Joins a small motor to a vertical guide block in a pick-and-place head. Datum: the motor's vertical axis and its lower mounting face; heights go up from that face.

- Motor: 20 mm square, 39.5 mm high, shaft pointing down. Pilot 15 x 1.5 mm, four M2 threads on a 16 mm square, usable to 2.3 mm.
- Guide block: 20 mm wide, face 16.5 mm behind the axis, centre 23 mm up. Four M3 threads, 15 mm across by 10 mm high, 3 mm deep. Its far side is ground as reference; the motor's axis must lie parallel to it.
- Sensor: two M2 screws 8 mm apart, centre 53.1 mm up, 14 mm behind the axis, seat 11.5 mm to the near side. They reach 4 mm past the seat.
- A flag sweeps an 11 mm radius at 51 mm.
- Lift arm: two M3 screws, 10 mm apart, 73 mm up.
- Load: 30 N along the axis, both ways.
- Mass: at most 40 g.
- 400 a year.

The neighbours ask for an L: an upright on the guide block and a foot under the motor. At 400 a year I mill it from 6061 bar, with back, shoulder and motor seat finished in one set-up so that they are square to each other. It weighs about 28 g.

The upright is 5 mm thick. Its M3 heads sink 2.8 mm, because the motor stands only 1.5 mm in front, and 2.2 mm stays under them. Their 6.2 mm counterbores reach 10.6 mm from the middle and would break out of a 20 mm wide bracket, so it is 23 mm wide. The extra 1.5 mm on the far side carries a shoulder, 1.5 mm high, that lies against the block's reference side and sets the axis parallel.

The sensor's M2 threads go into the upright's near edge, with 1.5 mm of wall on each side. The foot is 4 mm thick with a 15 mm bore; shallow spot faces seat the motor screws. At 30 N the upright sees under 10 MPa at the counterbores.

The model, in build123d:

```python
"""Bracket."""

from math import radians, tan
from build123d import *

LEAD_IN = 0.3
EDGE_BREAK = 0.3
M2 = 2
M2_CORE = 1.6
M2_CLEAR = 2.2
M3 = 3
M3_CLEAR = 3.4
BRACKET_W = 23
UPRIGHT_T, FOOT_T = 5, 4
BACK_X, FOOT_END_X, BRACKET_TOP_Z = -16.5, 11, 79.5
UPRIGHT_FACE_X = BACK_X + UPRIGHT_T
BLOCK_BORE_D = 6.2
BLOCK_BORE_DEPTH = 2.8
LIFT_HOLES = [(-5, 73), (5, 73)]  # y and z of two M3 threads for the host's lift link
SENSOR_TAP_DEPTH, SENSOR_DRILL_DEPTH = 5, 6.2
DATUM_H, DATUM_L, DATUM_RAMP, DATUM_R = 1.5, 19, 20, 5  # shoulder for the block's reference side: it sets the spindle parallel to the lift
SPOT_FACE_D, SPOT_FACE_DEPTH = 4.2, 0.3  # under the motor screws' heads
BLOCK_Z = 23
BLOCK_W = 20
BLOCK_HOLES = (10, 15)
BOLT_SQUARE = 16
PILOT_D = 15
SENSOR_X, SENSOR_Z, SENSOR_HOLE_PITCH = BACK_X + UPRIGHT_T / 2, 53.1, 8
BRACKET_OUTLINE = [(BACK_X, -FOOT_T), (BACK_X, BRACKET_TOP_Z), (UPRIGHT_FACE_X, BRACKET_TOP_Z),
                   (UPRIGHT_FACE_X, 0), (FOOT_END_X, 0), (FOOT_END_X, -FOOT_T)]
DATUM_FOOT_L = DATUM_L + 2 * DATUM_H / tan(radians(DATUM_RAMP))
DATUM_OUTLINE = [BRACKET_OUTLINE[0], (BACK_X, BLOCK_Z - DATUM_FOOT_L / 2), (BACK_X - DATUM_H, BLOCK_Z - DATUM_L / 2),
                 (BACK_X - DATUM_H, BLOCK_Z + DATUM_L / 2), (BACK_X, BLOCK_Z + DATUM_FOOT_L / 2), *BRACKET_OUTLINE[1:]]
BOLTS = [(sx * BOLT_SQUARE / 2, sy * BOLT_SQUARE / 2) for sx, sy in ((1, 1), (-1, 1), (-1, -1), (1, -1))]
BLOCK_SCREWS = [(sy * BLOCK_HOLES[1] / 2, BLOCK_Z + sz * BLOCK_HOLES[0] / 2) for sy, sz in ((1, 1), (-1, 1), (-1, -1), (1, -1))]
SENSOR_SCREWS_Z = [SENSOR_Z + side * SENSOR_HOLE_PITCH / 2 for side in (-1, 1)]

with BuildPart() as bracket:
    with BuildSketch(Plane.XZ):
        with BuildLine():
            Polyline(*BRACKET_OUTLINE, close=True)
        make_face()
    extrude(amount=BRACKET_W / 2, both=True)
    # the shoulder along the far side of the guide block
    with BuildSketch(Plane.XZ.offset(-BRACKET_W / 2)) as far_side:
        with BuildLine():
            Polyline(*DATUM_OUTLINE, close=True)
        make_face()
        fillet(far_side.vertices().group_by(Axis.X)[1].sort_by(Axis.Y)[1:-1], DATUM_R)
    extrude(amount=(BRACKET_W - BLOCK_W) / 2)
    sides = bracket.faces().filter_by(Axis.Y).sort_by(Axis.Y)
    chamfer(sides[0].edges() + sides[-1].edges(), EDGE_BREAK)
    # the motor's seat
    CounterSinkHole(PILOT_D / 2, PILOT_D / 2 + LEAD_IN, FOOT_T, 90)
    with Locations(*[Pos(x, y, -FOOT_T) * Rot(180, 0, 0) for x, y in BOLTS]):
        CounterBoreHole(M2_CLEAR / 2, SPOT_FACE_D / 2, SPOT_FACE_DEPTH, FOOT_T)
    # screws into the guide block
    with Locations(*[Pos(UPRIGHT_FACE_X, y, z) * Rot(0, 90, 0) for y, z in BLOCK_SCREWS]):
        CounterBoreHole(M3_CLEAR / 2, BLOCK_BORE_D / 2, BLOCK_BORE_DEPTH, UPRIGHT_T)
    # M3 threads for the host's lift link
    with Locations(*[Pos(UPRIGHT_FACE_X, y, z) * Rot(0, 90, 0) for y, z in LIFT_HOLES]):
        Hole(M3 / 2, UPRIGHT_T)
    # M2 threads for the sensor, in the near edge
    with Locations(*[Pos(SENSOR_X, -BRACKET_W / 2, z) * Rot(90, 0, 0) for z in SENSOR_SCREWS_Z]):
        CounterBoreHole(M2_CORE / 2, M2 / 2, SENSOR_TAP_DEPTH, SENSOR_DRILL_DEPTH)

result = bracket.part
```
